This plate holds a turntable's motor and bearings at the right distance for their gears. Datum: the turntable's axis, at the plate's underside.

- Below, on the axis: a bearing housing with a 31.95 mm spigot, 2 mm high, a 52 mm flange, and four M4 screws at 21 mm radius on the diagonals.
- In the housing: a 22 mm bearing, its top level with the spigot's. A wave spring of 21.8 mm presses on it and must be held at 1.6 mm height.
- A 12 mm spindle runs up through the middle.
- Below, at x = −52.5: a NEMA 17 motor with a 22 mm pilot and four M3 on a 31 mm square. Its 17.6 mm pinion goes in with it.
- Above: a lid, 11 mm up. Four M4 screws come down from it at x = −70 and 26, y = ±29.

The gears push with 33 N, and 22 N hangs on the plate. The box is clear to x = ±81, y = ±51. Five a year.

Gear centres decide this piece. An error in them goes straight into the backlash, so both pilots are milled from the underside in one set-up. I use 6061-T6, 6 mm thick, which leaves 5 mm below the lid for the motor's screw heads. A spacer on each of the lid's four screws, 10 mm across and 5 mm high, holds that gap.

The housing's recess is 32 mm wide and 2.5 mm deep. That is 0.5 mm more than the spigot, so only the flange seats. Inside it, a 22.2 mm seat goes 3.6 mm deep, which holds the spring at 1.6 mm above the bearing. There are 2.4 mm of metal over it. A 16 mm hole passes the spindle with 2 mm to spare.

The motor's 22 mm pilot goes right through, so the pinion can pass with the motor. Its screws have 3.4 mm holes; the housing's and the lid's are tapped M4.

The outline, 114 x 74 mm with 5 mm corners, reaches just past the outer screws.

The part in CadQuery (millimetres):

```python
"""Drive plate. Motor and bearing housing are piloted in its underside, which sets the gears' centres."""

import math
import cadquery as cq

CLEARANCE = {3: 3.4, 4: 4.5, 5: 5.5, 6: 6.6}
LEAD_IN = 0.5
DRIVE_SCREW = 4
HANGERS = ((-70, -29), (-70, 29), (26, -29), (26, 29))
DRIVE_FROM, DRIVE_TO, DRIVE_WIDE, DRIVE_THICK, DRIVE_CORNER = -79, 35, 74, 6, 5
HOUSING_D = 32
HOUSING_SPIGOT = 2
HOUSING_SCREW_R = 21
HOUSING_RECESS = HOUSING_SPIGOT + 0.5  # deeper than the spigot, so that only the flange seats
WAVE_FITTED = 1.6
WAVE_SEAT_D, WAVE_SEAT_DEEP, NECK_HOLE = 22.2, HOUSING_SPIGOT + WAVE_FITTED, 16
MOTOR_GRID = 31
MOTOR_PILOT_D = 22
MOTOR_SCREW = 3
MODULE = 1
WHEEL_TEETH = 90
PINION_TEETH = 15
CENTRES = MODULE * (WHEEL_TEETH + PINION_TEETH) / 2


def around(radius, angles):
    return [(radius * math.cos(math.radians(a)), radius * math.sin(math.radians(a))) for a in angles]


def grid(wide, deep, x=0, y=0):
    return [(x + i * wide / 2, y + j * deep / 2) for i in (-1, 1) for j in (-1, 1)]


HOUSING_SCREWS = around(HOUSING_SCREW_R, (45, 135, 225, 315))
MOTOR_SCREWS = grid(MOTOR_GRID, MOTOR_GRID, -CENTRES)

plate = (
    cq.Workplane("XY")
    .moveTo((DRIVE_FROM + DRIVE_TO) / 2, 0)
    .rect(DRIVE_TO - DRIVE_FROM, DRIVE_WIDE)
    .extrude(DRIVE_THICK)
    .edges("|Z")
    .fillet(DRIVE_CORNER)
)
plate = (
    plate.faces(">Z").workplane(origin=(0, 0, 0))
    .pushPoints([(0, 0)])
    .hole(NECK_HOLE)
    .faces("<Z").workplane(origin=(0, 0, 0))
    .circle(HOUSING_D / 2)
    .cutBlind(-HOUSING_RECESS)
    .faces("<Z").workplane(origin=(0, 0, 0))
    .circle(WAVE_SEAT_D / 2)
    .cutBlind(-WAVE_SEAT_DEEP)
    .faces(">Z").workplane(origin=(0, 0, 0))
    .pushPoints([(-CENTRES, 0)])
    .hole(MOTOR_PILOT_D)  # NEMA 17 pilot
)
plate = (
    plate.faces("<Z")
    .edges("%CIRCLE")
    .filter(lambda e: e.radius() > DRIVE_CORNER + 1)
    .chamfer(LEAD_IN)
)
plate = (
    plate.faces(">Z").workplane(origin=(0, 0, 0))
    .pushPoints(MOTOR_SCREWS)
    .hole(CLEARANCE[MOTOR_SCREW])
    .pushPoints([*HOUSING_SCREWS, *HANGERS])
    .hole(DRIVE_SCREW)
)

result = plate
```
